Closing the base of a delivery robot, this level part takes the suspension's push from below and carries the upper body with its 50 kg load; 1,000 a year. Datum: floor midway between the wheels, x right, y back, mm. M6 posts meet its underside, 181 high, at (±165, ±160), (±128, −62), (±160, 42); M6 posts stand on it at (±105, −25), (±105, 135) and spacers at (±72, −42), (±88, 156). Rubber buffers push up at (±160, 0) with up to 780 N, springs at (±160, −45) with 200 N. M4 screws come at (±145, ±170), (±59, −205), (±59, −168), (±79, 166), (±79, 226), and along y at (±135, 212), 167 high. Two trim mouldings each bring two 3.2 mm pins, at (±179, ±193), whose spacing scatters by 1.1. A 60 mm square lidar at (0, −183) and a 14 mm hose at (127, −36) pass through, and side covers with inner faces at x = ±250.8 need backing beside the axle. In front, a bumper's two steel uprights at x = ±104, 24 wide, with rear faces at y = −204, reach 183.7 high and need backing against blows. A 90 mm wide camera, from y = −219.5 forward, and the bumper's raised middle, out to x = ±64, also reach into the part's level. Facing back are a 19 mm switch and 8 mm socket at x = −12 and 18, y = 254, 135 high, and a 19 mm knob at (98, 240), 140 high.

The buffers push hard, but posts stand 42 mm from each of them and about 36 mm from each spring. The spans in bending are short, and 3 mm mild steel S235 should do; a loaded prototype must confirm it.

I laser-cut the plate and bend six tabs down. Two take the cover screws, one holds switch and socket, one the knob, and two at the flanks back the side covers. That saves separate brackets.

A 3 mm plate is thin for threads, so self-clinching M4 and M6 nuts are pressed in, after zinc plating. The left trim pins get round 3.6 mm holes. The right ones get slots 5.6 mm long, which take the mouldings' scatter in length and still hold them in y. Large openings pass the lidar and cables. Two notches in front end 0.2 mm behind the bumper's uprights, and so back them.

The part in CadQuery (millimetres):

```python
"""Upper plate."""

import math
import cadquery as cq

LEAN = math.tan(math.radians(1.5))  # the flanks lean in from the side seams
BAND_STEP_X = (52, 64)
BAND_PIN, BAND_PIN_D = (179, 193), 3.2  # pins that locate each half in the upper plate
BAND_HOLE, BAND_FLOAT = BAND_PIN_D + 0.4, 2  # the left pin stands in a round hole, the right one in a slot that is so much longer than wide
UPPER_Z, UPPER_T = 181, 3
UPPER_TOP = UPPER_Z + UPPER_T
BASE_POSTS = [(sx * x, y) for sx in (-1, 1) for x, y in ((165, -160), (128, -62), (160, 42), (165, 160))]  # close to the castors, and on both sides of each wheel's springs
NECK_POSTS = [(sx * 105, y) for sx in (-1, 1) for y in (-25, 135)]
NECK_PILLARS = [(sx * x, y) for sx in (-1, 1) for x, y in ((72, -42), (88, 156))]
COVER_SCREWS = [(sx * 145, sy * 170) for sx in (-1, 1) for sy in (-1, 1)]
TAIL_SCREWS = [(135, 90, 212), (135, 167, 212)]  # cover screws along y: x, z, and the y of the frame's tab
FLANK_TAB = (250.3, 30, 18)  # tabs of the upper plate that back the cheeks: x, width, drop
TAB_W, TAB_TIP = 20, 8
CLEAR = {3: 3.4, 4: 4.5, 5: 5.5, 6: 6.6, 8: 8.4, 10: 10.5}
CLINCH = {3: (4.2, 6.3, 1.5), 4: (5.4, 7.9, 2), 6: (8.7, 11, 4)}  # self-clinching nuts of the thin plates: hole, body, height
WHEEL_X = 205
SWING_X = 160
SPRING_Y = -45
BUMP_STOPS, SPRINGS = ([(side * SWING_X, y) for side in (-1, 1)] for y in (0, SPRING_Y))
BUMPER_X = 104
NOSE_Y = -204
NOSE_TAB = 24
DRAIN_AT = (127, -36)
HOSE_HOLE = 16
SWITCH_D = 19
SWITCH_X, JACK_X, JACK_D, SWITCH_Y, SWITCH_Z, SWITCH_TAB = -12, 18, 8, 254, 135, (60, 67)  # power switch and service socket, on a tab of the upper plate
KNOB_X = 98
KNOB_Y = 240
KNOB_Z = 140
KNOB_TAB = (30, 59)
LIDAR_Y = -183
LIDAR_BODY = (60, 60, 47)
BRACKET_SCREWS = [(59, -205), (59, -168)]
LOW_CAMERA_Y = -219.5
SERVO = ((0, 196), (140, 96, 31), (158, 60))  # it hangs under the upper plate
FLOOR_DUCT = (-38, 116)


def both(spots):
    """The given spots on the right, and their mirror images."""
    return [(side * x, *rest) for x, *rest in spots for side in (-1, 1)]


REAR, UP = (0, 1, 0), (0, 0, 1)


def plan_outline(half, front, rear, n_front=2.7, n_rear=2.7):
    """A plate's outline inside the skin, in sixteen arcs."""
    points = []
    for k in range(33):
        c, s = math.cos(k * math.pi / 16), math.sin(k * math.pi / 16)
        depth, n = (rear, n_rear) if s > 0 else (front, n_front)
        r = (abs(c) ** n + abs(s) ** n) ** (-1 / n)
        points.append((round(r * c * (half - LEAN * abs(depth * r * s)), 1), round(depth * r * s, 1)))
    outline = cq.Workplane("XY", origin=(0, 0, UPPER_Z)).moveTo(*points[0])
    for k in range(0, 32, 2):
        outline = outline.threePointArc(points[k + 1], points[k + 2])
    return outline.close()


def tab(root, out, t, width, drop):
    """A tab bent square down from a plate of thickness t, inner radius t. root lies on its outer face, level with the outside of the bend.
    Gives the tab, and the notch that frees it."""
    side = cq.Plane(origin=root, xDir=out, normal=cq.Vector(*out).cross(cq.Vector(*UP)))
    c = math.sqrt(0.5)
    bent = (
        cq.Workplane(side)
        .moveTo(-2 * t, 0)
        .threePointArc((2 * t * (c - 1), 2 * t * (c - 1)), (0, -2 * t))
        .lineTo(0, -drop)
        .lineTo(-t, -drop)
        .lineTo(-t, -2 * t)
        .threePointArc((t * (c - 2), t * (c - 2)), (-2 * t, -t))
        .close()
        .extrude(width / 2, both=True)
        .faces("<Z")
        .edges(cq.selectors.ParallelDirSelector(cq.Vector(*out)))
        .fillet(3)
    )
    notch = cq.Workplane(side).center(60 - 2 * t, -t / 2).box(120, t + 2, width + 2 * t)
    return bent, notch


def screw_tab(x, z, y):
    """The tab of the plate that reaches a cover's screw."""
    return tab((x, y, UPPER_TOP), REAR, UPPER_T, TAB_W, UPPER_TOP - z + TAB_TIP)


def grid(at, pitch):
    return [(at[0] + sx * pitch[0] / 2, at[1] + sy * pitch[1] / 2) for sx in (-1, 1) for sy in (-1, 1)]


def feet(unit):
    return grid(unit[0], unit[2])


def skirt_screws(level):
    return both([TAIL_SCREWS[level]])


def cutter(spots):
    return cq.Workplane("XY", origin=(0, 0, UPPER_Z)).pushPoints(spots)


def window(spots, length, width, radius):
    """Rounded openings through the plate."""
    return cutter(spots).rect(length, width).extrude(UPPER_T).edges("|Z").fillet(radius)


flank, width, drop = FLANK_TAB
left_pins, right_pins = ([(side * BAND_PIN[0], way * BAND_PIN[1]) for way in (-1, 1)] for side in (-1, 1))
tabs = [tab((side * flank, 0, UPPER_TOP), (side, 0, 0), UPPER_T, width, drop) for side in (-1, 1)]
tabs.append(tab((0, SWITCH_Y, UPPER_TOP), REAR, UPPER_T, *SWITCH_TAB))
tabs.append(tab((KNOB_X, KNOB_Y, UPPER_TOP), REAR, UPPER_T, *KNOB_TAB))
tabs += [screw_tab(*screw) for screw in skirt_screws(1)]

plate = (
    plan_outline(249, 250, 254)
    .extrude(UPPER_T)
    .cut(window([(0, LIDAR_Y - 20)], LIDAR_BODY[0] + 4, LIDAR_BODY[1] + 44, 2))
    .cut(window([(0, LOW_CAMERA_Y - 23)], 2 * BAND_STEP_X[1] + 8, 50, 3))  # room for the camera, and for the bumper's nose
    .cut(cutter(both([(BUMPER_X, NOSE_Y + 0.2 - 30)])).rect(NOSE_TAB + 1, 60).extrude(UPPER_T))
    .cut(window([(0, FLOOR_DUCT[1] - 4)], 150, 60, 12))
    .cut(window([(0, -100)], 200, 60, 20))
    .cut(window(both([(WHEEL_X + 3, 0)]), 44, 170, 20))
    .cut(cutter(right_pins).slot2D(BAND_HOLE + BAND_FLOAT, BAND_HOLE).extrude(UPPER_T))
)
for d, spots in (
    (HOSE_HOLE, [DRAIN_AT]),
    (CLEAR[6], BASE_POSTS + NECK_POSTS),
    (CLINCH[6][0], NECK_PILLARS + BUMP_STOPS + SPRINGS),
    (CLINCH[4][0], COVER_SCREWS + both(BRACKET_SCREWS) + feet(SERVO)),
    (BAND_HOLE, left_pins),
):
    plate = plate.cut(cutter(spots).circle(d / 2).extrude(UPPER_T))

for _, notch in tabs:
    plate = plate.cut(notch)
for leg, _ in tabs:
    plate = plate.union(leg)

# a rear cover's screw finds its thread in the tab
for x, z, y in skirt_screws(1):
    plate = plate.cut(cq.Workplane("XZ", origin=(x, y, z)).circle(CLINCH[4][0] / 2).extrude(6))
for spot, d in (((SWITCH_X, SWITCH_Y, SWITCH_Z), SWITCH_D), ((JACK_X, SWITCH_Y, SWITCH_Z), JACK_D), ((KNOB_X, KNOB_Y, KNOB_Z), SWITCH_D)):
    plate = plate.cut(cq.Workplane("XZ", origin=spot).circle(d / 2 + 0.1).extrude(UPPER_T))

result = plate
```
